Staff push a heavy book bin by a handle on its front. The front wall is thin board and can't take the force; this part leads it into the two front legs.

From the wall's inner face and the bin's middle:
- The legs' inner faces are at 325 mm to each side. Each has an upright slot for M6 nuts, 12 mm behind the wall.
- The handle has two round feet at 228 mm to each side. They pass through the wall, end at its inner face and have M8 threads.
- The bin's rim begins 16 mm above the feet's axis. An inner lining stands 29 mm behind the wall.
- Push or pull: 400 N at the grip, 104 mm above the feet.
- 200 a year, indoors.

A push at the grip both bends and twists whatever joins the feet to the legs. The answer is a strip 70 mm high and 3 thick, laser-cut and bent at both ends into 26 mm tabs that lie on the legs and stay clear of the lining.

The rim leaves little height above the feet, so their 9 mm holes lie 15 mm below the top edge and 20 above the strip's middle. Each foot brings 200 N:

- bending at the hole: 200 × 97 / (61 × 3² / 6) = 212 MPa;
- twist there: 200 × (104 + 20) / (61 × 3² / 3) = 136 MPa;
- together √(212² + 3 × 136²) = 317 MPa.

S235 would yield, so the strip is S355. Two M6 screws in each tab, 48 mm apart, take the twist as about 520 N each, across the slot, where the nuts can't slide. Zinc plating protects it.

The model, in build123d:

```python
"""Backing strip. x runs from the bin's middle, y downward from the strip's middle, z from the wall's inner face into the bin."""

from build123d import *

def pattern(x, y):
    return [(x, y), (-x, y), (-x, -y), (x, -y)]


CLEAR = {3: 3.4, 4: 4.5, 5: 5.5, 6: 6.6, 8: 9}
BIN_W = 720
BIN_D = 530
PROFILE = 35
LEG_Y = (BIN_D - PROFILE) / 2
LONG_L = BIN_W - 2 * PROFILE
PANEL_T = 4
GROOVE_W = 4.2
GROOVE_LIP = 1.5
PANEL_FACE = GROOVE_LIP + (GROOVE_W - PANEL_T) / 2
HANDLE_SPAN = 456
HANDLE_Z = 741
BACKING_T, BACKING_H, BACKING_TAB, BACKING_Z, BACKING_SCREW = 3, 70, 26, 721, 24  # leads the push on the handle into the legs
BACKING_Y = PANEL_FACE + PANEL_T - BIN_D / 2


def facing(origin, z, x=None):
    """The place at origin whose z axis points along z."""
    return Plane(origin, x_dir=x, z_dir=z).location


with BuildPart() as strip:
    with BuildSketch(Plane.XZ):
        with Locations((0, BACKING_TAB)):
            RectangleRounded(LONG_L, 2 * BACKING_TAB, 2 * BACKING_T)
            RectangleRounded(LONG_L - 2 * BACKING_T, 2 * (BACKING_TAB - BACKING_T), BACKING_T, mode=Mode.SUBTRACT)
        Rectangle(LONG_L, 2 * BACKING_TAB, mode=Mode.INTERSECT)
    extrude(amount=BACKING_H / 2, both=True)
    with Locations(*[(side * HANDLE_SPAN / 2, BACKING_Z - HANDLE_Z, BACKING_T) for side in (1, -1)]):
        Hole(CLEAR[8] / 2, BACKING_T)
    with Locations(*[facing((x, y, -LEG_Y - BACKING_Y), (x, 0, 0)) for x, y in pattern(LONG_L / 2, BACKING_SCREW)]):
        Hole(CLEAR[6] / 2, BACKING_T)

result = strip.part
```
